Support a level exhaust pipe, 168 mm in diameter and carrying gas at 550 °C, from a roof beam that crosses above it. About 300 N rest on the support, the pipe slides some 5 mm lengthwise as it warms, and it is already connected at both ends when the support is fitted from its inboard side. From the pipe's axis, the beam's lower edge is 107 mm up and its flat upright face has two M8 threads 135 mm up, 70 mm inboard and 30 mm outboard; the lagging leaves the pipe bare from 5 mm before that face to 20 mm beyond it, and each of the 150 sets a year has two such pipes.

A closed ring can't be threaded over a pipe that is connected at both ends, so this is a hook, open on the outboard side. It is laser-cut from 6 mm S235 and lies flat against the beam, within the gap in the lagging.

The mouth is 170 mm high. The hook goes over the pipe 22 mm low and is then lifted until the pipe rests in its 169 mm wide seat. A lip 21 mm high then keeps the pipe from rolling out. Nothing clamps it, so it can slide and grow.

The weakest place is the upright beside the pipe, 29.5 x 6 mm, with the load 99 mm away: 300 x 99 / 870 + 300 / 177 = 36 MPa. I keep it that low because the steel there gets hot, and because the sliding pipe adds to it. At a friction of 0.3 the pipe drags the seat lengthwise with 90 N, 106 mm below the top of the upright's narrow part, and bends the plate the thin way: 90 x 106 / 177 = 54 MPa. Together that makes 90 MPa, against a yield point of some 110 MPa for such steel at 400 °C: the hook holds, but with little to spare.

Above the opening 53 mm of plate lie on the beam and take the two 9 mm bolt holes.

The model, in build123d:

```python
"""Exhaust hanger. A hook on the lifting beam, open toward +y; the origin is the pipe's axis."""

from build123d import *

CLEARANCE = {4: 4.5, 5: 5.5, 6: 6.6, 6.3: 7, 8: 9, 10: 11, 12: 13.5, 16: 17.5, 20: 22}
EXHAUST_D = 168
HANGER_T, HANGER_LIFT, HANGER_BOLTS = 6, 22, ((-70, 135), (30, 135))
PIPE_PLAY = 1
CUT = Mode.SUBTRACT


def outline(points, radius=0):
    """A closed outline. A point's third number rounds that corner; radius rounds them all."""
    with BuildSketch() as sketch:
        with BuildLine():
            Polyline(*(point[:2] for point in points), close=True)
        make_face()
        if radius:
            fillet(sketch.vertices(), radius)
        for u, v, corner in (point for point in points if len(point) == 3):
            fillet(sketch.vertices().sort_by_distance((u, v))[0], corner)
    return sketch.sketch


r = EXHAUST_D / 2
with BuildPart() as hanger:
    with BuildSketch(Plane.YZ) as plate:
        add(outline([(-r - 30, -r - 30, r + 20), (r - 20, -r - 30, 15), (r - 20, r + 76, 15), (-r - 30, r + 76, 15)]))
        with Locations((0, (HANGER_LIFT + PIPE_PLAY) / 2)):
            SlotCenterToCenter(HANGER_LIFT, EXHAUST_D + PIPE_PLAY, rotation=90, mode=CUT)
        with Locations((0, HANGER_LIFT)):
            Rectangle(r, EXHAUST_D + 2 * PIPE_PLAY, align=(Align.MIN, Align.CENTER), mode=CUT)
        with Locations(*HANGER_BOLTS):
            Circle(CLEARANCE[8] / 2, mode=CUT)
    extrude(plate.sketch, HANGER_T / 2, both=True)

result = hanger.part
```
